A plastic pod on the side of an outdoor rover covers two antennas. Something must seal its flange to the painted hull.

- The flange is flat. From the pod's centre line and the ground, its outline is 158 mm to each side at z 335 and 122 mm at z 156, with 8 mm corners.
- The pod's hollow begins inside that: 135 mm to each side at z 325 and 105 mm at z 168.
- Six M5 screws at (±143, 310), (±131.5, 250) and (±120, 190), each in a metal spacer 10 mm across that holds the gap at 3.5 mm.
- The flange is thin ABS and the screws are tightened to only 0.5 N m.
- Rain must not run in from above or the sides. Water that does get in must run out again; the hull behind is closed.
- It should stay on the pod when that is taken off.
- 100 a year.

With 0.5 N m on the screws and a thin flange, only a very soft seal closes evenly. I choose closed-cell EPDM sponge, which stands weather and takes up hardly any water. It is 5 mm thick and squeezed to 3.5 mm, or 30 %; the spacers stop it there, so the screws cannot crush it or bow the flange.

The shape is a flat frame that fills the flange: about 20 mm wide at the sides, 10 mm at the top and 12 mm at the bottom. Six 10 mm holes fit round the spacers.

At the middle of the bottom the frame is cut through, 10 mm wide, with 2 mm corners. That is the drain, at the lowest edge of the pod.

The sheet is self-adhesive, so it stays on the pod. It is cut flat by laser, since 100 a year do not need a punching die.

CAD program (OpenSCAD, mm):

```openscad
// Pod gasket. It keeps the rain out, and is open at the bottom, so that the pod drains; the hull is closed behind it.
// Drawn flat: x runs to each side of the pod's centre line, y is the height above the ground (the brief's z), and z is the sheet's thickness.

$fn = 96;
eps = 0.01;

SPACER = [5.3, 10];
POD_ROOT = [135, 105, 168, 325];    // half width at the top, half width at the bottom, bottom, top
POD_FLANGE = [158, 122, 156, 335];
POD_R = 8;
POD_SCREWS = [for (p = [[143, 310], [131.5, 250], [120, 190]], way = [-1, 1]) [way * p[0], p[1]]];
POD_SEAL_SHEET = 5;
POD_DRAIN_W = 10;
POD_DRAIN_R = 2;


module pod_section(sizes, radius) {
    top_half = sizes[0];
    bottom_half = sizes[1];
    bottom = sizes[2];
    top = sizes[3];
    offset(r = radius)
        offset(delta = -radius)
            polygon([[-bottom_half, bottom], [bottom_half, bottom], [top_half, top], [-top_half, top]]);
}

// The gap through the bottom strip, flared at both ends to round the strip's corners
module drain() {
    strip = POD_ROOT[2] - POD_FLANGE[2];
    land = 2 * POD_DRAIN_W;
    translate([0, POD_FLANGE[2] + strip / 2])
        difference() {
            square([POD_DRAIN_W + 2 * POD_DRAIN_R, strip + 2 * eps], center = true);
            for (way = [-1, 1])
                translate([way * (POD_DRAIN_W + land) / 2, 0])
                    offset(r = POD_DRAIN_R)
                        square([land - 2 * POD_DRAIN_R, strip - 2 * POD_DRAIN_R], center = true);
        }
}

module gasket() {
    linear_extrude(height = POD_SEAL_SHEET)
        difference() {
            pod_section(POD_FLANGE, POD_R);
            pod_section(POD_ROOT, POD_R);
            for (p = POD_SCREWS)
                translate(p)
                    circle(d = SPACER[1]);
            drain();
        }
}

gasket();
```
